The status lamps of a pool robot must be seen through its watertight lid. This part shows them, and it also clamps the rubber mat that seals the lamps and the start button beside them.

Datum: the middle of the bezel, y to the rear, z up from the lid's underside. The lens shows in the rear part of a 36 x 27 mm oval, behind a straight edge at y 2.9. Its opening in the bezel is 0.2 mm larger all round and widens downward by 1° a side. The bezel's top is at z 17.2 in the middle and rises to the rear by 6.5°. The mat is an oval of 43.2 x 34 mm with an opening for the lens, a bead round its edge and another across at y 1.3. It needs flat support at z -1.6, where four lid bosses also end, at (±20, ±14). At (0, -6.5) a switch is worked through the mat and needs an 8 mm hole.

The lamps' board has its upper face at z -9.6 and needs holding too. Below the lid there is room to x ±29.9 and forward to y -17.9. Water presses with 29 kPa. Yearly: 50,000.

Window and clamp are one moulding, so there is no joint between them to seal. It has to be clear and tough, and carry about 1,010 mm² x 0.029 MPa = 29 N of water: polycarbonate, injection moulded and gated at the plate's end, far from the window.

The plate is 48 x 34.6 mm, just larger than the mat, and 2.5 mm thick. A 2.2 mm skirt round it, and a rib under the mat's cross bead, keep it flat so that the bead is squeezed evenly. It butts against the four lid bosses, which set the gap for the mat whatever the screws' torque.

The window rises from the plate through the bezel and stands 1.2 mm proud. It is hollow, with 1.8 mm walls, because a solid block that tall would sink.

Four posts reach down 5.5 mm to the lamps' board. One long screw through board, post and plate at each corner holds everything. An 8 mm hole lets the mat reach the switch.

CAD program (CadQuery, mm):

```python
"""Lens. The lens stands on a ribbed plate, which squeezes the mat's bead against the lid and bears the water on all of the mat but its diaphragm.
Drawn in its place in the robot: the brief's datum lies at (0, BEZEL_Y, LID_Z)."""

import math
import cadquery as cq

DRAFT = 1
CLEAR_D = 3.3
BOSS_D = 6.6
WALL_Y = -80
DECK_Z = 103
DECK_SLOPE = 6.5
BEZEL_Y = -115
KEY_A, KEY_B, KEY_EDGE, LENS_EDGE, KEY_PROUD = 18, 13.5, -0.3, 2.9, 2.4  # button and lens share one oval, cut at these y
LID_Z = 83
BOARD_T = 1.6
KEY_SCREWS = (40, 28)
BEAD_H = 2.1
BEAD_SQUEEZE = 0.5
DIAPHRAGM_D = 8
LENS_PLATE, LENS_PLATE_T, LENS_LEGS = (48, 34.6), 2.5, 8
SWITCH_Y = -6.5
CLAMP_Z = LID_Z - BEAD_H + BEAD_SQUEEZE
KEYBOARD_Z = CLAMP_Z - LENS_LEGS - BOARD_T


def tan(degrees):
    return math.tan(math.radians(degrees))


def deck_z(y):
    return DECK_Z + (y - WALL_Y) * tan(DECK_SLOPE)


def deck(rise):
    return cq.Plane(origin=(0, WALL_Y, DECK_Z + rise), xDir=(1, 0, 0), normal=(0, -tan(DECK_SLOPE), 1))


def grid(size, at=(0, 0)):
    return [(at[0] + i * size[0] / 2, at[1] + j * size[1] / 2) for i in (-1, 1) for j in (-1, 1)]


def block(w, l, z0, z1, at=(0, 0), r=0):
    """A drafted block, w x l at z0 and smaller toward z1."""
    plan = cq.Sketch().rect(w, l)
    if r:
        plan = plan.vertices().fillet(r)
    return cq.Workplane("XY", origin=(*at, z0)).placeSketch(plan).extrude(z1 - z0, taper=DRAFT)


def post(d, z0, z1, at=(0, 0), draft=DRAFT):
    """A round boss or pin, d across at z0 and smaller toward z1."""
    h = abs(z1 - z0)
    return cq.Solid.makeCone(d / 2, d / 2 - h * tan(draft), h, cq.Vector(*at, z0), cq.Vector(0, 0, z1 - z0))


def oval(a, b, edge, r, z):
    """The half of an oval above y = edge, with its two corners rounded by r."""
    low, high = math.asin(edge / b), math.pi / 2
    for _ in range(60):  # find where the corner's arc meets the oval
        t = (low + high) / 2
        nx, ny = b * math.cos(t), a * math.sin(t)
        size = math.hypot(nx, ny)
        if b * math.sin(t) - r * ny / size < edge + r:
            low = t
        else:
            high = t
    x = a * math.cos(t) - r * nx / size
    start = math.degrees(t)

    arc = cq.Edge.makeEllipse(a, b, pnt=cq.Vector(0, BEZEL_Y, z), angle1=start, angle2=180 - start)
    left, right = cq.Vector(-x, BEZEL_Y + edge, z), cq.Vector(x, BEZEL_Y + edge, z)
    return cq.Wire.assembleEdges(
        [
            arc,
            cq.Edge.makeTangentArc(arc.endPoint(), arc.tangentAt(1), left),
            cq.Edge.makeLine(left, right),
            cq.Edge.makeTangentArc(right, cq.Vector(1, 0, 0), arc.startPoint()),
        ]
    )


def key(grow, z0, z1):
    """The lens as a drafted body, from the middle of the bezel."""
    wires = []
    for z in (z0, z1):
        more = grow + (deck_z(BEZEL_Y) - z) * tan(DRAFT)
        wires.append(oval(KEY_A + more, KEY_B + more, LENS_EDGE - more, max(2.4 + more, 0.6), z))
    return cq.Workplane(obj=cq.Solid.makeLoft(wires, True))


def key_cap(less, z0):
    """The lens's body up to its sloping top; with less, the hollow in it."""
    above = cq.Workplane(deck(KEY_PROUD - less)).box(100, 100, 20, centered=(True, True, False))
    cap = key(-less, z0, DECK_Z + 4).cut(above)
    if not less:
        cap = cap.faces(">Z").edges().fillet(0.9)
    return cap


bottom, board, (w, l) = CLAMP_Z - LENS_PLATE_T, KEYBOARD_Z + BOARD_T, LENS_PLATE
middle, screws, bar = (0, BEZEL_Y), grid(KEY_SCREWS, (0, BEZEL_Y)), (0, BEZEL_Y + (KEY_EDGE + LENS_EDGE) / 2)

lens = (
    block(w, l, CLAMP_Z, board + 1, middle, 4)
    .union(key_cap(0, CLAMP_Z - 0.5))
    .cut(block(w - 4.4, l - 4.4, board + 1, bottom, middle, 1.8))
    .union(block(w - 2, 2.2, bottom, board + 1, bar))
)
for at in screws:
    lens = lens.union(post(BOSS_D - 0.4, bottom, board, at, 2))

lens = lens.cut(key_cap(1.8, bottom - 1))
lens = lens.cut(post(DIAPHRAGM_D, CLAMP_Z, bottom - 1, (0, BEZEL_Y + SWITCH_Y), -2))
for at in screws:
    lens = lens.cut(post(CLEAR_D + 0.25, board, CLAMP_Z, at, 1.2))

result = lens
```
